Rear housing of a servo motor. Datum: seam with the stator shell, on the shaft axis; z rearward, y up, angles seen from the rear.

- Shell: 50 mm bore, O-ring; outline within 55 square.
- Motor's mounting screws: four on a 63 mm circle, at the corners, heads at z −91.
- Bearing: 26 × 8, from z −2.5; spring and shim, 1.4, behind; 75 N.
- Brake: face at z −4, nose 25.94 × 0.9; M2.5 at radius 21, 90/210/330°; 2 Nm.
- Tie screws: M3, radius 21.8, 30/150/270°, heads at z 6; 3.2 kN each.
- Leads: radius 20.1, 56° and 124°.
- Encoder: 36 across, z 10.2 to 32.2; M2.5 at x ±20.9, z 9.9.
- Connectors: 24 square on y 27.5, centres x ±15.5, z 12; pilots 17.85; M2 on 19.8 square.
- Earth screw: M3, radius 18.4, 312°, z 5.3.
- Cover: z 28.5; M3 at (±22.6, 18.6), (±12.4, −20.8).

IP65, 110 °C; 10,000 yearly.

So many seats on one deep shell call for a die casting in A380. Spigot and bearing seat are turned in one chucking, so that they run true to each other; faces and holes are milled.

One 26 mm bore runs from z −4 to 6.9. It centres the brake's nose, takes the bearing and leaves 1.4 mm for shim and spring. A lip of 21 mm bore backs the spring and keeps the shaft's end reachable from behind.

The upper half is a square block, since two 24 mm connector feet at x ±15.5 need a flat 55 mm wide. Their 18 mm holes open into the encoder chamber for the leads. The lower corners are hollowed round the motor's mounting screws, but the block bars a straight driver from the upper two. Those are turned with a hex key ahead of the block: an M4 head, 4 mm, and the key's 63 mm arm take 67 of the 91 mm there.

The chamber has 1.5° of draft and the outside 0.9°. The side walls are about 3.1 mm at the mouth. Bosses for encoder, earth and tie screws grow out of the wall. The cover and connector screw holes are blind, and the spigot carries an O-ring groove.

CAD program (CadQuery, mm):

```python
"""Rear housing. The part's origin is the seam, on the shaft axis, with z rearward.

Names in _Y, with LENGTH, BRAKE_END and REAR_SEAT_END, are stations along the shaft from the motor's mounting face, 98 mm ahead of the seam.
"""

import cadquery as cq
from math import asin, cos, degrees, radians, sin, tan

FRAME = 55
HALF = FRAME / 2
LENGTH = 132.5
FLANK_SLOPE, RIDGE_R, LOBE_R = 10, 25, 1.2
HOLLOW_R = 5  # the corners are hollowed round the mounting screws
BLOCK_R = 1
SEAM_Y = 98
STOCK = 0.4  # on cast faces that are machined
IN_DRAFT = 3
CAST_R = 0.55
MOUNT_PCD = 63
MOUNT_XY = MOUNT_PCD / 2 * cos(radians(45))
LEAD = 0.3  # lead-in chamfers
HOUSING_BORE = 50
SPIGOT_D = HOUSING_BORE - 0.03
SPIGOT_GROOVE = (48.4, 1.4, 1)  # bottom, width, distance from the shoulder
TIE_R = 21.8
TIE_ANGLES = (30, 150, 270)
TIE_HOLE = 3.3
TIE_SEAT = 6
RIB_W = 5.4
REAR_BEARING = (10, 15.1, 26, 8)  # 6000
REAR_BEARING_Y = 95.5
REAR_SEAT_END = REAR_BEARING_Y + REAR_BEARING[3]
BRAKE_END = 94
BRAKE_R = 21  # circle of the brake's fixing screws
FIX_ANGLES = (90, 210, 330)
FIX_HOLE = 2.9
COVER_T = 6
COVER_Y = LENGTH - COVER_T
REAR_L = COVER_Y - SEAM_Y
REAR_DRAFT, ROOM_DRAFT = 0.9, 1.5
REAR_INSET = (REAR_L + STOCK) * tan(radians(REAR_DRAFT))
REAR_WALL, FLOOR, ROOM_KNEE = 3.1, 2.5, 12
BOSS_W, BOSS_REACH = 6.6, 25.8
ROOM = (REAR_WALL, 3.1, 25.4)
SPIGOT_L = SEAM_Y - BRAKE_END
REAR_POCKET = (15.3, 22.5, -0.6)  # inner radius, outer radius, floor
SHIM_T = 0.3
WAVE_H = 1.1
REAR_LIP = REAR_SEAT_END + SHIM_T + WAVE_H - SEAM_Y
REAR_HUB_D, REAR_HUB_END, REAR_LIP_D = 29.8, 7.9, 21
WINDOW_R, WINDOW_W, WINDOW_ARC, WINDOW_ANGLES = 20.1, 4, 12, (56, 124)  # ways for the leads
POST_X, POST_THREAD, POST_DRILL = 20.9, 5.6, 6.5  # M2.5
EARTH_R, EARTH_ANGLE, EARTH_TOP, EARTH_FACE = 18.4, 312, 5.3, 6.5  # M3 in a bare spot face
COVER_SCREWS = [(x * side, y) for x, y in ((22.6, 18.6), (12.4, -20.8)) for side in (1, -1)]  # M3
COVER_THREAD = 6.1
COVER_DRILL = 7.2
ROOF_RIB = (4.2, 21.2)  # width, underside
SUPPORT_Y = 107.9
POST_TOP = SUPPORT_Y - SEAM_Y
SWIVEL_X, SWIVEL_Y = 15.5, 110
FOOT_PITCH = 19.8
FOOT_THREAD, FOOT_DRILL = 4.1, 4.8  # M2
PAD_HOLE = 18
PAD_DEPTH = 12.8


def polar(radius, angle):
    return radius * cos(radians(angle)), radius * sin(radians(angle))


FOOT_SCREWS = [(x * FOOT_PITCH / 2, y * FOOT_PITCH / 2) for x in (-1, 1) for y in (-1, 1)]
TIES = [polar(TIE_R, a) for a in TIE_ANGLES]
FIXINGS = [polar(BRAKE_R, a) for a in FIX_ANGLES]
POSTS = [(-POST_X, 0), (POST_X, 0)]
EARTH = polar(EARTH_R, EARTH_ANGLE)
PADS = [(side * SWIVEL_X, SWIVEL_Y - SEAM_Y) for side in (-1, 1)]
PAD_SCREWS = [(x + u, z + v) for x, z in PADS for u, v in FOOT_SCREWS]


def outline_of(points, z):
    """A polygon whose corners are (x, y) or (x, y, radius)."""
    face = cq.Face.makeFromWires(cq.Wire.makePolygon([cq.Vector(p[0], p[1], z) for p in points], close=True))
    for radius in {p[2] for p in points if len(p) > 2}:
        corners = [cq.Vector(p[0], p[1], z) for p in points if p[2:] == (radius,)]
        face = face.fillet2D(radius, [v for v in face.Vertices() if any((v.Center() - c).Length < 1e-4 for c in corners)])
    return face


def revolved(points):
    """(radius, z) points, revolved about z."""
    return cq.Workplane("XZ").polyline(points).close().revolve(360, (0, 0, 0), (0, 1, 0))


def body_points(top):
    """Roofed flanks and hollowed corners; the upper half is the square connector block."""
    apex = HALF + (RIDGE_R / cos(radians(FLANK_SLOPE)) - RIDGE_R)
    wall = MOUNT_XY - HOLLOW_R
    edge = apex - wall * tan(radians(FLANK_SLOPE))
    knee = (HALF - apex) / tan(radians(FLANK_SLOPE))
    right = [(wall, -edge, LOBE_R), (wall, -wall, HOLLOW_R), (edge, -wall, LOBE_R), (HALF, knee, RIDGE_R), (HALF, top, BLOCK_R)]
    return [(0, -apex, RIDGE_R)] + right + [(-x, y, r) for x, y, r in right[::-1]]


def room_points(wall, boss, bottom):
    """The encoder chamber: it follows the body, less the bosses of the cover screws and the ribs for the foot screws."""
    side, roof = HALF - REAR_INSET - wall, HALF - wall
    (ux, uy), _, (lx, ly), _ = COVER_SCREWS
    flank = side - ROOM_KNEE * tan(radians(FLANK_SLOPE))
    middle, (width, under) = SWIVEL_X - FOOT_PITCH / 2, ROOF_RIB
    right = [(BOSS_W / 2, -bottom, 2), (lx - boss, 1.2 - bottom, 1.5), (lx - boss, ly + boss, boss - 1.2), (lx + boss - 0.5, ly + boss, 2),
             (flank, -ROOM_KNEE, 3), (side, 0, 10), (side, uy - boss, 1.3), (ux - boss, uy - boss, boss - 1), (ux - boss, roof, 1.3),
             (middle + width / 2, roof, 1.3), (middle + width / 2, under, 1.5), (middle - width / 2, under, 1.5), (middle - width / 2, roof, 1.3)]
    return right + [(-x, y, r) for x, y, r in right[::-1]]


def drafted(face, height, angle, radius=0):
    """A level face drawn up or down by height, narrowing by the draft angle, with its far edge rounded."""
    prism = cq.Workplane(obj=face).extrude(height, taper=angle)
    return prism.edges(">Z" if height > 0 else "<Z").fillet(radius) if radius else prism


def pocket(inner, outer, z):
    """One of the six kidneys into which radial ribs part a ring, centred on x."""
    near, far = [30 - degrees(asin(RIB_W / 2 / r)) for r in (inner, outer)]
    wire = (
        cq.Workplane("XY", origin=(0, 0, z))
        .moveTo(*polar(inner, -near))
        .threePointArc((inner, 0), polar(inner, near))
        .lineTo(*polar(outer, far))
        .threePointArc((outer, 0), polar(outer, -far))
        .close()
        .val()
    )
    face = cq.Face.makeFromWires(wire)
    return face.fillet2D(1.5, face.Vertices())


def drilled(diameter, depth, core, bottom):
    """A blind hole down from z = 0: a thread, then the drill's length and point."""
    point = core / 2 * tan(radians(20))
    return revolved([(0, 0), (diameter / 2, 0), (diameter / 2, -depth), (core / 2, -depth), (core / 2, -bottom), (0, -bottom - point)])


REAR_FRONT = [(SPIGOT_D / 2 - LEAD, -SPIGOT_L), (SPIGOT_D / 2, 2 * LEAD - SPIGOT_L), (SPIGOT_D / 2, 0), (FRAME * 0.73, 0)]
REAR_BORE = [(REAR_BEARING[2] / 2 + LEAD, -SPIGOT_L), (REAR_BEARING[2] / 2, LEAD - SPIGOT_L), (REAR_BEARING[2] / 2, REAR_LIP), (REAR_LIP_D / 2, REAR_LIP)]


def window(width, z):
    """A way for leads, bent round the shaft and centred on x."""
    inner, outer, end = WINDOW_R - width / 2, WINDOW_R + width / 2, WINDOW_ARC / 2
    wire = (
        cq.Workplane("XY", origin=(0, 0, z))
        .moveTo(*polar(inner, -end))
        .threePointArc((inner, 0), polar(inner, end))
        .tangentArcPoint(polar(outer, end), relative=False)
        .threePointArc((outer, 0), polar(outer, -end))
        .tangentArcPoint(polar(inner, -end), relative=False)
        .close()
        .val()
    )
    return cq.Face.makeFromWires(wire)


def rear_housing_casting():
    inner, outer, floor = REAR_POCKET
    casting = drafted(outline_of(body_points(HALF + STOCK + REAR_INSET), -STOCK), REAR_L + 2 * STOCK, REAR_DRAFT)
    casting = casting.cut(drafted(outline_of(room_points(*ROOM), REAR_L + STOCK), FLOOR - REAR_L - STOCK, ROOM_DRAFT, CAST_R))
    casting = casting.union(
        cq.Workplane(obj=cq.Solid.makeCone(SPIGOT_D / 2 + STOCK, SPIGOT_D / 2 + 1.5 * STOCK, SPIGOT_L, cq.Vector(0, 0, -SPIGOT_L - STOCK)))
    )
    kidney = drafted(pocket(inner, outer, -SPIGOT_L - STOCK), SPIGOT_L + STOCK + floor, IN_DRAFT + 2, CAST_R)
    for angle in range(0, 360, 60):
        casting = casting.cut(kidney.rotate((0, 0, 0), (0, 0, 1), angle))
    casting = casting.union(
        cq.Workplane("XY", origin=(0, 0, FLOOR)).circle(REAR_HUB_D / 2 + 0.25).extrude(REAR_HUB_END - FLOOR, taper=IN_DRAFT)
    )
    for radius, angles, top in ((POST_X, (0, 180), POST_TOP), (EARTH_R, [EARTH_ANGLE], EARTH_TOP + STOCK), (TIE_R, TIE_ANGLES, TIE_SEAT)):
        points = [(BOSS_REACH, -BOSS_W / 2), (BOSS_REACH, BOSS_W / 2), (radius - BOSS_W / 2, BOSS_W / 2, 3), (radius - BOSS_W / 2, -BOSS_W / 2, 3)]
        boss = drafted(outline_of(points, FLOOR), top - FLOOR, IN_DRAFT)
        for angle in angles:
            casting = casting.union(boss.rotate((0, 0, 0), (0, 0, 1), angle))
    way = drafted(window(WINDOW_W, FLOOR), floor - FLOOR, IN_DRAFT)
    for angle in WINDOW_ANGLES:
        casting = casting.cut(way.rotate((0, 0, 0), (0, 0, 1), angle))
    return casting


housing = rear_housing_casting().intersect(
    revolved([*REAR_FRONT, (REAR_FRONT[-1][0], REAR_L), (REAR_LIP_D / 2, REAR_L), *REAR_BORE[::-1]])
)

bottom, width, land = SPIGOT_GROOVE
housing = housing.cut(
    revolved([(HOUSING_BORE / 2, -land), (bottom / 2, -land), (bottom / 2, -land - width), (HOUSING_BORE / 2, -land - width)])
)

housing = housing.cut(cq.Workplane("XZ", origin=(0, HALF, 0)).rect(2 * FRAME, 2 * FRAME).extrude(-FRAME))

for x, y in POSTS:
    housing = housing.cut(drilled(2.5, POST_THREAD, 2.05, POST_DRILL).translate((x, y, POST_TOP)))

earth = cq.Workplane("XY", origin=(*EARTH, EARTH_TOP))
housing = housing.cut(earth.circle(EARTH_FACE / 2).extrude(2 * STOCK))
housing = housing.cut(cq.Workplane("XY", origin=(*EARTH, EARTH_TOP)).circle(1.5).extrude(-EARTH_TOP - SPIGOT_L))

for places, hole, top in ((TIES, TIE_HOLE, TIE_SEAT), (FIXINGS, FIX_HOLE, FLOOR)):
    housing = housing.cut(cq.Workplane("XY", origin=(0, 0, top)).pushPoints(places).circle(hole / 2).extrude(-top - SPIGOT_L))

for x, y in COVER_SCREWS:
    housing = housing.cut(drilled(3, COVER_THREAD, 2.5, COVER_DRILL).translate((x, y, REAR_L)))

pad_hole = revolved([(0, 0), (PAD_HOLE / 2 + LEAD, 0), (PAD_HOLE / 2, -LEAD), (PAD_HOLE / 2, -PAD_DEPTH), (0, -PAD_DEPTH)])
foot_hole = drilled(2, FOOT_THREAD, 1.6, FOOT_DRILL)
for places, tool in ((PADS, pad_hole), (PAD_SCREWS, foot_hole)):
    for x, z in places:
        housing = housing.cut(tool.rotate((0, 0, 0), (1, 0, 0), -90).translate((x, HALF, z)))

result = housing
```
